- The steering axis of a mower's front wheel; the motor's lead passes through it.
- Datum: the wheel arm's top face, z up.
- Arm: 12 mm pilot bore; four M4 threads at radius 14.5, 90° apart.
- Bearings: two inner rings, 15 mm bore, z 9 to 18 and 33 to 42. The wheel's load enters the lower ring from below. Off the ground, the pin must slide down 5 mm by itself.
- Steering gear: 15.2 mm bore with two flats 13.1 apart from z 54 up; hub top at z 67.65; held by a DIN 6799 clip for a 12 mm groove.
- A 9 mm round plug must pass through.
- Loads: 4 N m from the gear; 162 N sideways at the ground, 135 mm below the datum.
- Wet grass; 4,000 a year.

The pin slides in greased rings in the wet for years, so it must not rust: stainless 303, which turns well.

The plug sets the bore at 9.5 mm and the bearings the outside, turned to 14.97 so that it slides. The worst section is at the lower ring: 162 N × 144 mm = 23 N m on 276 mm³ gives 84 MPa, about a third of the yield strength, before the corner's notch effect.

A shoulder 20 mm across meets the lower ring and carries the wheel's load. Below it, a flange 37 across and 4 thick takes the four screws, and a short pilot centres the pin in the arm.

Flats 13 apart start at z 54, and through them the gear turns the pin. The step at their lower end and the clip at z 68 hold it, with 0.35 mm of play. The groove leaves a wall of 1.25 mm, which is enough because only the hanging wheel pulls on the clip.

The part in build123d (millimetres):

```python
"""Kingpin. z runs up from the ground, so the datum, the arm's top face, lies at ARM_TOP."""

import math
from build123d import *

LEAD_IN = 0.5
SIDES = (1, -1)


def polar(radius, degrees):
    return radius * math.cos(math.radians(degrees)), radius * math.sin(math.radians(degrees))


ARM_TOP = 135
KING_BOLTS = [polar(14.5, a) for a in (45, 135, 225, 315)]
KING_D, KING_BORE, KING_FLATS, KING_FLANGE, KING_PILOT, KING_TOP = 15, 9.5, 13, 4, 12, 207
KING_CLIP = (12, 1.35)  # groove of DIN 6799, 12
BEARING_Z = (144, 168)
KING_SEAT = 14.97
GEAR_Z = 193
CLIP_Z = 203
GEAR_SEAT = GEAR_Z - 4


def lean(length, degrees):
    return length * math.tan(math.radians(degrees))


def peg(d, z0, z1, draft=0.0, at=(0, 0)):
    """A round peg or hole, d across at z0, narrowing toward z1 by the draft."""
    plane, long = Plane((*at, z0), (1, 0, 0), (0, 0, z1 - z0)), abs(z1 - z0)
    return Solid.make_cone(d / 2, d / 2 - lean(long, draft), long, plane) if draft else Solid.make_cylinder(d / 2, long, plane)


def block(x0, x1, y0, y1, z0, z1):
    return Solid.make_box(abs(x1 - x0), abs(y1 - y0), abs(z1 - z0), Plane((min(x0, x1), min(y0, y1), min(z0, z1))))


KINGPIN = [(KING_PILOT / 2 - 0.5, ARM_TOP - 3), (KING_PILOT / 2 - 0.02, ARM_TOP - 2.5), (KING_PILOT / 2 - 0.02, ARM_TOP), (18.5, ARM_TOP), (18.5, ARM_TOP + KING_FLANGE), (10, ARM_TOP + KING_FLANGE), (10, BEARING_Z[0]), (KING_SEAT / 2, BEARING_Z[0]), (KING_SEAT / 2, KING_TOP - 0.5), (KING_D / 2 - 0.5, KING_TOP)]


def mouth(d, z, way):
    """The lead-in of a bore that runs that way from z."""
    return peg(d + 2 * LEAD_IN, z, z + way * 2 * LEAD_IN, 45)


with BuildPart() as pin:
    with BuildSketch(Plane.XZ):
        Polygon((0, KINGPIN[0][1]), *KINGPIN, (0, KING_TOP), align=None)
        with Locations((KING_CLIP[0] / 2, CLIP_Z)):
            Rectangle(3, KING_CLIP[1], align=Align.MIN, mode=Mode.SUBTRACT)
    revolve(axis=Axis.Z)
    add([block(side * KING_FLATS / 2, side * 10, -10, 10, GEAR_SEAT, KING_TOP) for side in SIDES], mode=Mode.SUBTRACT)
    add([peg(KING_BORE, ARM_TOP - 4, KING_TOP), mouth(KING_BORE, KINGPIN[0][1], 1), *[peg(4.5, ARM_TOP, ARM_TOP + KING_FLANGE, 0, at) for at in KING_BOLTS]], mode=Mode.SUBTRACT)

result = pin.part
```
